In a gripper finger, two parallelogram linkages keep the fingertip square to the palm. This lever sits on the middle joint and joins them. Datum: the joint's axis; 0° points to the finger's back, angles count upwards, z runs across the finger; mm.
- It turns on a sleeve journal of 6.97 mm that runs from z −2.7 to −8.3. A collar and a spring lie inboard of it, and the phalanx's lug stands at z −8.4.
- Lower coupler: 3 mm pin at radius 22.8, −19°.
- Upper coupler: 3 mm pin at radius 12.7, −4°.
- Both couplers are forked, with slots 3.2 wide centred on z −4.25.
- Worst load, from a 100 N knock on the tip: about 200 N at the lower coupler and 250 N at the upper one.
- 600 a year, greased.

The two pins and the journal fix the triangle, so what is left is to join them with little metal. I mill the lever from 7075-T6 as a 3 mm plate, which runs in the 3.2 mm slots with 0.1 mm each side. Its outline is drawn tight round a hub of 5.7 mm radius and two ends of 4 mm.

At the upper eye, 250 N on 3 × 3 mm is 28 MPa of bearing pressure, so no bushes are needed there.

A bore only 3 mm long would let the lever rock on its sleeve. A boss of 4.7 mm radius lengthens it to 5.55 mm and ends 0.1 mm short of the lug, which also keeps the lever in its place across the finger.

The plate's outer edges have 0.3 mm chamfers to lead it into the forks; close to the hub they stay square.

The part in CadQuery (millimetres):

```python
"""Middle lever."""

from math import acos, atan2, cos, degrees, dist, radians, sin
import cadquery as cq

LOW_LEVER = (22.8, -19)
TOP_LEVER = (12.7, -4)
LEVER_IN, LEVER_OUT, LEVER_BOSS, LEVER_END, LEVER_HUB = 2.75, 5.75, 8.3, 4, 5.7
BOSS_R = 4.7
LINK_PIN = 3
EDGE = 0.3
SLEEVE_D = 7
FREE = 0.03


def polar(r, angle, origin=(0, 0)):
    return origin[0] + r * cos(radians(angle)), origin[1] + r * sin(radians(angle))


def heading(p, q):
    return degrees(atan2(q[1] - p[1], q[0] - p[0]))


def belt(z, *discs):
    """The taut outline round discs (centre, radius), listed anticlockwise, at height z."""
    sides = [heading(p, q) - degrees(acos((r - s) / dist(p, q))) for (p, r), (q, s) in zip(discs, discs[1:] + discs[:1])]
    wire = cq.Workplane("XY", origin=(0, 0, z)).moveTo(*polar(discs[0][1], sides[-1], discs[0][0]))
    for k, (p, r) in enumerate(discs):
        q, s = discs[(k + 1) % len(discs)]
        middle = sides[k - 1] + (sides[k] - sides[k - 1]) % 360 / 2
        wire = wire.threePointArc(polar(r, middle, p), polar(r, sides[k], p)).lineTo(*polar(s, sides[k], q))
    return wire.close()


def sink(d):
    """The countersink diameter of a reamed hole."""
    return round(2 * d) / 2 + 2 * EDGE


LEVER_T = LEVER_OUT - LEVER_IN
LOW_END, TOP_END = polar(*LOW_LEVER), polar(*TOP_LEVER)
SQUARE_R = 8.5  # nearer to a boss than this, a lever's edges are not chamfered

# The lever is drawn with its boss upwards, then mirrored to its own side
blank = belt(LEVER_IN, ((0, 0), LEVER_HUB), (LOW_END, LEVER_END), (TOP_END, LEVER_END)).extrude(LEVER_T)
square = blank.intersect(cq.Workplane("XY", origin=(0, 0, LEVER_IN)).circle(SQUARE_R).extrude(LEVER_T))

boss = (
    cq.Workplane("XY", origin=(0, 0, LEVER_IN))
    .circle(BOSS_R)
    .extrude(LEVER_BOSS - LEVER_IN)
    .faces(">Z")
    .edges()
    .chamfer(EDGE)
)

piece = blank.faces("|Z").edges().chamfer(EDGE).union(square).union(boss)

# The bore on the sleeve and the eyes for the link pins, from the side of the boss
piece = (
    piece.copyWorkplane(cq.Workplane("XY", origin=(0, 0, LEVER_BOSS)))
    .pushPoints([(0, 0)])
    .cskHole(SLEEVE_D, sink(SLEEVE_D), 90)
    .copyWorkplane(cq.Workplane("XY", origin=(0, 0, LEVER_OUT)))
    .pushPoints([LOW_END, TOP_END])
    .cskHole(LINK_PIN + FREE, sink(LINK_PIN + FREE), 90)
)

result = piece.mirror("XY")
```
